The fixed end of a cable chain, which feeds a robot's lift carriage, has to be held beside the mast. On the mast's side are two M5 threads, 7 mm deep, one 30 mm above the other; take the lower one as datum. The chain's end bracket is 26 mm wide and 23 mm thick, its centre 19 mm out from the mast's side and its back 36 mm forward of the threads, facing them, with M3 threads at 15 and 27 mm above the datum. Chain and leads pull down with about 20 N and jerk as the carriage reverses, and one anchor goes on each of 20 machines a year in a damp greenhouse.

Mast side and chain back meet at a right angle, so the anchor is a strip of 3 mm 5052-H32 with one bend, laser-cut and left bare.

One leg lies flat on the mast with two 5.5 mm holes. The other stands out 32 mm and backs the whole width of the chain's end, which two M3 screws hold through 3.4 mm holes. Both legs are 60 mm high, enough for both pairs of holes with metal beyond them.

The load is small: 20 N x 48 mm to the chain's middle = 0.96 N m, or 32 N on each M5 screw across their 30 mm spacing. The 3 mm thickness therefore serves stiffness against the chain's jerks. It also leaves an M5 x 8 screw 5 mm of thread in the mast.

CAD program (FreeCAD, mm):

```python
"""Chain anchor."""

import math
import FreeCAD as App
import Part
from FreeCAD import Vector

MAST_HALF = 39
MAST_PAD_Y = 40  # the side walls are thick here
CHAIN_X = -58
CHAIN_BACK = 4
CHAIN_Z = 355
CHAIN_W = 26
CHAIN_FIXED = 325
CHAIN_PLATE_T, CHAIN_ANCHOR_LOW, CHAIN_ANCHOR_Z = 3, 628, (645, 675)
CLEAR = {1.6: 1.8, 2.5: 2.9, 3: 3.4, 4: 4.5, 5: 5.5, 6: 6.6, 8: 9, 10: 11}
X, Y, Z = Vector(1, 0, 0), Vector(0, 1, 0), Vector(0, 0, 1)

CHAIN_END_HOLES = (-8, -20)

t, low, high = CHAIN_PLATE_T, CHAIN_ANCHOR_LOW, CHAIN_ANCHOR_LOW + 60

# origin on the mast's side, at the chain's back and the anchor's lower edge
back = MAST_PAD_Y + 10 - CHAIN_BACK
tip = -2 * t - CHAIN_W
bend = Vector(-2 * t, 2 * t, 0)  # centre of the bend, inner radius t
diagonal = Vector(math.sqrt(0.5), -math.sqrt(0.5), 0)

profile = Part.Wire([
    Part.LineSegment(Vector(0, back, 0), Vector(0, 2 * t, 0)).toShape(),
    Part.Arc(Vector(0, 2 * t, 0), bend + diagonal * (2 * t), Vector(-2 * t, 0, 0)).toShape(),
    Part.LineSegment(Vector(-2 * t, 0, 0), Vector(tip, 0, 0)).toShape(),
    Part.LineSegment(Vector(tip, 0, 0), Vector(tip, t, 0)).toShape(),
    Part.LineSegment(Vector(tip, t, 0), Vector(-2 * t, t, 0)).toShape(),
    Part.Arc(Vector(-2 * t, t, 0), bend + diagonal * t, Vector(-t, 2 * t, 0)).toShape(),
    Part.LineSegment(Vector(-t, 2 * t, 0), Vector(-t, back, 0)).toShape(),
    Part.LineSegment(Vector(-t, back, 0), Vector(0, back, 0)).toShape(),
])
anchor = Part.Face(profile).extrude(Z * (high - low))

holes = [Part.makeCylinder(CLEAR[5] / 2, t, Vector(0, MAST_PAD_Y - CHAIN_BACK, z - low), -X) for z in CHAIN_ANCHOR_Z]
holes += [
    Part.makeCylinder(CLEAR[3] / 2, t, Vector(CHAIN_X + MAST_HALF, 0, CHAIN_Z + CHAIN_FIXED + z - low), Y)
    for z in CHAIN_END_HOLES
]

result = anchor.cut(holes)
Part.show(result)
```
